Cable, hose and recovery eye of a duct crawler all meet at its rear wall, which closes an IP54 box 110 wide and 79 high, open 92 wide from 10 to 77 up. Seen from behind, from the middle of the joint face's lower edge, it takes M4 screws into the side walls at ±50.5, 6 and 74.5 up; a cable socket with M16 thread, 15 long, and a 3 mm nut at -16, 57 up; an M6 eye bolt through to the floor at 0, 5 up; a cable clamp touching from 4 to 40 up, with M3 screws at 29.5 and 42.5, 26 up; and a hose anchor from 7 to 31 up, with M3 screws at -42 and -26, 24 up. The cable pulls straight back with 200 N at 6 up, the hose with 100 N at 15 up; 120 plates are made a year.

The cable clamp loads this plate hardest. It tips about its upper edge, so its two screws share 200 × 34 / 14 = 486 N, and the anchor's two share 100 × 16 / 7 = 229 N. Both pairs sit where a 3 mm pilot backs the 6 mm plate. That gives 6.8 mm of M3 thread in a hole that stays blind, so no sealing is needed there.

Round the socket I do the opposite. A pocket 82 × 32 from inside leaves a 4 mm wall, which puts the socket's nut within the plate's own thickness and saves about 35 g.

The eye bolt only passes through a 6.6 mm hole, so its pull goes into the floor. I mill the plate from 6061 in two set-ups and anodise it. The pilot, 0.2 mm narrower than the opening, centres it.

CAD program (CadQuery, mm):

```python
"""Rear plate."""

import cadquery as cq

BODY_W = 110
WALL_H = 79
END_T = 6
SIDE_T = 9
FLOOR_T = 10
INNER_W = BODY_W - 2 * SIDE_T
LEAD_IN = 0.5
PILOT_PLAY = 0.2  # milled pilots are so much under their openings
SCREW_X = (BODY_W - SIDE_T) / 2
END_SCREW_LOW, END_SCREW_HIGH = 6, WALL_H - 4.5
CORNER_SCREWS = [(x, y) for y in (END_SCREW_LOW, END_SCREW_HIGH) for x in (-SCREW_X, SCREW_X)]
COUNTERSINK = 8  # for DIN 965 M4
DECK_PILOT_H = 2
END_PILOT_H, PILOT_R = 3, 4
END_PILOT = (INNER_W - PILOT_PLAY, FLOOR_T + PILOT_PLAY / 2, WALL_H - DECK_PILOT_H - 0.5)  # width, lower and upper edge
CORE = {2: 1.6, 3: 2.5, 4: 3.3, 6: 5, 8: 6.8}
CLEARANCE = {2: 2.4, 3: 3.4, 4: 4.5, 6: 6.6}
M3_FLANGE = (3, 6.8, 7.6)
TETHER_AT, TETHER_HOLE, TETHER_WALL = (-16, 57), 16.2, 4  # M12 panel socket with M16 x 1.5 thread
REAR_POCKET = (82, 32, 7)  # width, height, corner radius
EYE_H = FLOOR_T / 2  # the eye is screwed into the floor, as low as the body allows
EYE_THREAD = 6
CORD_BEND = 20
CLAMP_AT = (36, 6)  # where the tether leaves
CLAMP_SCREWS = [(x, CORD_BEND) for x in (-6.5, 6.5)]
ANCHOR_AT = (-34, 15)  # where the hose leaves
ANCHOR_SCREWS = [(x, 9) for x in (-8, 8)]


def end_plate(screws):
    """What front and rear plate share. Origin: middle of the joint face's lower edge; y is up, z outward."""
    width, low, high = END_PILOT
    pilot = (
        cq.Workplane("XY", origin=(0, (low + high) / 2, 0))
        .rect(width, high - low)
        .extrude(-END_PILOT_H)
        .edges("|Z")
        .fillet(PILOT_R)
        .faces("<Z")
        .edges()
        .chamfer(LEAD_IN)
    )
    return (
        cq.Workplane("XY")
        .box(BODY_W, WALL_H, END_T, centered=(True, False, False))
        .union(pilot)
        .faces(">Z")
        .workplane(origin=(0, 0, 0))
        .pushPoints(screws)
        .cskHole(CLEARANCE[4], COUNTERSINK, 90)
    )


REAR_SCREWS = [(x + a, y + b) for (x, y), screws in ((CLAMP_AT, CLAMP_SCREWS), (ANCHOR_AT, ANCHOR_SCREWS)) for a, b in screws]

pocket_w, pocket_h, pocket_r = REAR_POCKET
pocket = (
    cq.Workplane("XY", origin=(0, TETHER_AT[1], END_T - TETHER_WALL))
    .rect(pocket_w, pocket_h)
    .extrude(-END_T)
    .edges("|Z")
    .fillet(pocket_r)
)

thread, depth, drilled = M3_FLANGE
plate = (
    end_plate(CORNER_SCREWS)
    .cut(pocket)
    .faces(">Z")
    .workplane(origin=(0, 0, 0))
    .pushPoints([TETHER_AT])
    .hole(TETHER_HOLE)
    .pushPoints([(0, EYE_H)])
    .hole(CLEARANCE[EYE_THREAD])
    .pushPoints(REAR_SCREWS)
    .hole(thread, depth)
    .pushPoints(REAR_SCREWS)
    .hole(CORE[thread], drilled)
)

result = plate
```
